The bottom plate of a cargo drone's hub holds arms, legs, batteries and cargo. Datum: hub centre, in mm; r is radius. Arms lie at 22.5° and every 45° on, gaps midway. 50 a year.

1. Arms: M6 at r305 and r327, ±24 across. A 5 mm dowel slides in from outside and stops at r327. Each arm pulls outward with 4 kN.
2. Arm clamps: M5 at r185, ±31.5; 5 mm dowel between.
3. Spacers: M5 at r232 in all gaps, r137 in diagonal gaps. Bus posts: M5 at r60, diagonal.
4. Wall tabs, 20×2: r249, ±28, all gaps.
5. Battery sockets: M5 (±18,±31); risers in a boss of 61.4×49.4.
6. Cargo posts: M8 (±24,±48), 1.45 kN together.
7. Tray: M5 clinch nuts (±60,±141), (±175,±141).
8. Leg sockets: M5 (±88±28,±221±20.5), straying 1.5 along y.
9. Aerials: 6.35 mm (30,232), (−30,−232). Button: 12 mm (0,200). Rangefinder: M3 (±15,−200), plug between.

The arms load the plate mainly in its own plane, so a flat sheet does the work. I laser it from 3 mm 7075. Four M6 screws share an arm's 4 kN, and 1,000 / (6 × 3) gives 56 MPa of bearing pressure.

The outline follows the load: an octagon 516 mm across its flats, with a tapering lobe out to radius 340 under each arm. The lobe still leaves nearly 7 mm of metal beside the outer screw holes.

Each lobe has a 5.2 mm slot, open at the tip and ending at radius 327, so the arm's dowel can slide in and find its stop. The clamp dowels get round holes. The leg sockets get slots that are 3 mm longer than wide, along y, to take up the legs' errors. One window with 5 mm corners passes all the copper risers. Two 48 mm holes at radius 188 save weight.

The laser leaves every edge sharp, and people handle this plate. So the edges that a hand meets are broken by 0.3 mm after cutting: the outline with its slots, the 48 mm holes and the riser window on both faces, and the upright corners at the slots' mouths. A slot's end keeps 2.4 mm of its 3 mm as the dowel's stop. That is enough, as the screws carry the arm's pull.

The part in FreeCAD (millimetres):

```python
"""Lower plate. An arm slides in along an open slot, until its dowel meets the slot's end.

x and y count from the hub's centre, z from the plate's underside.
"""

import math
import FreeCAD as App
import Part
from FreeCAD import Vector

ARMS = 8
ARM_PITCH = 360 / ARMS
FIRST_ARM = 247.5
CLEAR = {3: 3.4, 4: 4.5, 5: 5.5, 6: 6.6, 8: 9}  # ISO 273, medium
DOWEL_HOLE = 5.2
PLATE_T = 3
STAR_FLAT, STAR_SIDE, STAR_SIDE_ANGLE = 268, 106, 79
PLATE_INSET, PLATE_TIP = 10, 340
CLAMP_R = 185
CLAMP_BOLT = 31.5
BLOCK_SCREW_RS = (305, 327)
BLOCK_SCREW_Y = 24
SPACER_R = 232
TIE_R = 137
PANEL_R = 249
PANEL_T = 2
TAB_W = 20
TAB_AT = 28
TAB_PLAY = 0.2
LIGHTENING_R, LIGHTENING_D = 188, 48
RISER_WINDOW = (62, 50, 5)
CLINCH_HOLE = {4: 5.4, 5: 6.4}
HIP_Y = 221
HIP_X = 88
HIP_SCREW = (28, 20.5)
HIP_FLOAT = 1.5
TRAY_SCREWS = [(sx * x, sy * 141) for sx in (1, -1) for sy in (1, -1) for x in (60, 175)]
CARGO_SCREW = (24, 48)
POST_R = 60
RISER_AT = (18, 12)
PACK_SOCKET_SCREW = 31
AERIAL_AT = (30, 232)
FEED_HOLE = 14
UNDERSIDE_Y = 200
RANGER_SCREW = 15
BUTTON_D = 12
EDGE_BREAK = 0.3  # on the cut edges that a hand meets


def polar(r, angle):
    return r * math.cos(math.radians(angle)), r * math.sin(math.radians(angle))


def turned_xy(x, y, angle):
    c, s = polar(1, angle)
    return x * c - y * s, x * s + y * c


def four(x, y):
    return [(x, y), (-x, y), (-x, -y), (x, -y)]


def corners(edges):
    """The corners of a polygon whose edges are (direction of the normal, distance)."""
    points = []
    for (a, p), (b, q) in zip(edges, edges[1:] + edges[:1]):
        (ax, ay), (bx, by) = polar(1, a), polar(1, b)
        points.append(((p * by - q * ay) / (ax * by - ay * bx), (q * ax - p * bx) / (ax * by - ay * bx)))
    return points


def holes(points, d):
    """Cutters for round holes through the plate."""
    return [Part.makeCylinder(d / 2, PLATE_T, Vector(x, y, 0)) for x, y in points]


def slot(length, d):
    """A cutter for a slot along x; the length is between the centres of its ends."""
    x, r = length / 2, d / 2
    outline = Part.Wire([
        Part.LineSegment(Vector(-x, -r, 0), Vector(x, -r, 0)).toShape(),
        Part.Arc(Vector(x, -r, 0), Vector(x + r, 0, 0), Vector(x, r, 0)).toShape(),
        Part.LineSegment(Vector(x, r, 0), Vector(-x, r, 0)).toShape(),
        Part.Arc(Vector(-x, r, 0), Vector(-x - r, 0, 0), Vector(-x, -r, 0)).toShape(),
    ])
    return Part.Face(outline).extrude(Vector(0, 0, PLATE_T))


def turned(shape, angle):
    return shape.rotated(Vector(0, 0, 0), Vector(0, 0, 1), angle)


def upright(shape):
    """The edges that run through the plate's thickness."""
    return [e for e in shape.Edges if e.BoundBox.ZLength > PLATE_T / 2]


def arm_angle(k):
    return FIRST_ARM + k * ARM_PITCH


def star(inset, tip):
    """The plate's outline: an octagon with a tapering lobe under each arm."""
    edges = []
    for a in map(arm_angle, range(ARMS)):
        edges += [(a - ARM_PITCH / 2, STAR_FLAT - inset), (a - STAR_SIDE_ANGLE, STAR_SIDE - inset), (a, tip), (a + STAR_SIDE_ANGLE, STAR_SIDE - inset)]
    return corners(edges)


GAPS = [k * ARM_PITCH for k in range(ARMS)]
CLAMP_BOLTS = [turned_xy(CLAMP_R, s * CLAMP_BOLT, arm_angle(k)) for k in range(ARMS) for s in (1, -1)]
BLOCK_SCREWS = [(r, s * BLOCK_SCREW_Y) for r in BLOCK_SCREW_RS for s in (1, -1)]
ROOT_SCREWS = [turned_xy(x, y, arm_angle(k)) for k in range(ARMS) for x, y in BLOCK_SCREWS]
ARM_DOWEL_R = BLOCK_SCREW_RS[1]
CLAMP_DOWELS = [polar(CLAMP_R, arm_angle(k)) for k in range(ARMS)]
RIM_SPACERS, TIES = [polar(SPACER_R, a) for a in GAPS], [polar(TIE_R, a) for a in GAPS[1::2]]
SPACERS = RIM_SPACERS + TIES
BUS_POSTS = [polar(POST_R, a) for a in GAPS[1::2]]
HIPS = four(HIP_X, HIP_Y)
HIP_SCREWS = [(x + dx, y + dy) for x, y in HIPS for dx, dy in four(*HIP_SCREW)]
PACK_SOCKET_SCREWS = four(RISER_AT[0], PACK_SOCKET_SCREW)
RANGER_SCREWS = [(s * RANGER_SCREW, -UNDERSIDE_Y) for s in (1, -1)]
AERIALS = four(*AERIAL_AT)[::2]


def hub_plate():
    """The outline, with the holes for arms, clamps, spacers and wall tabs."""
    points = [Vector(x, y, 0) for x, y in star(PLATE_INSET, PLATE_TIP)]
    plan = Part.Face(Part.makePolygon(points + points[:1])).extrude(Vector(0, 0, PLATE_T))
    plan = plan.makeFillet(8, upright(plan))
    cutters = holes(CLAMP_BOLTS + SPACERS, CLEAR[5])
    cutters += holes(ROOT_SCREWS, CLEAR[6])
    t, w = PANEL_T + TAB_PLAY, TAB_W + TAB_PLAY
    for y in (TAB_AT, -TAB_AT):
        tab = Part.makeBox(t, w, PLATE_T, Vector(PANEL_R - t / 2, y - w / 2, 0))
        cutters += [turned(tab, a) for a in GAPS]
    return plan.cut(cutters)


cutters = holes(BUS_POSTS + PACK_SOCKET_SCREWS, CLEAR[5])
cutters += holes(CLAMP_DOWELS, DOWEL_HOLE)
cutters += holes(AERIALS, CLEAR[6])
cutters += holes(four(*CARGO_SCREW), CLEAR[8])
cutters += holes(TRAY_SCREWS, CLINCH_HOLE[5])
cutters += holes([polar(LIGHTENING_R, a) for a in GAPS[::4]], LIGHTENING_D)
cutters += holes(RANGER_SCREWS, CLEAR[3])
cutters += holes([(0, -UNDERSIDE_Y)], FEED_HOLE)
cutters += holes([(0, UNDERSIDE_Y)], BUTTON_D + 0.3)

length, width, radius = RISER_WINDOW
window = Part.makeBox(length, width, PLATE_T, Vector(-length / 2, -width / 2, 0))
cutters.append(window.makeFillet(radius, upright(window)))

arm_slot = slot(2 * (PLATE_TIP - ARM_DOWEL_R), DOWEL_HOLE).translated(Vector(PLATE_TIP, 0, 0))
cutters += [turned(arm_slot, arm_angle(k)) for k in range(ARMS)]

hip_slot = turned(slot(2 * HIP_FLOAT, CLEAR[5]), 90)
cutters += [hip_slot.translated(Vector(x, y, 0)) for x, y in HIP_SCREWS]

plate = hub_plate().cut(cutters)

# A hand meets the outline, the wide openings and the corners at the slots' mouths; the small holes stay as cut.
skins = [f for f in plate.Faces if f.BoundBox.ZLength < PLATE_T / 2]
rims = [w for face in skins for w in face.Wires if w.Length > 2 * LIGHTENING_D]
mouths = [e for e in upright(plate) if abs(math.hypot(e.CenterOfMass.x, e.CenterOfMass.y) - PLATE_TIP) < 0.1]
plate = plate.makeChamfer(EDGE_BREAK, [e for w in rims for e in w.Edges] + mouths)

result = plate
Part.show(result)
```
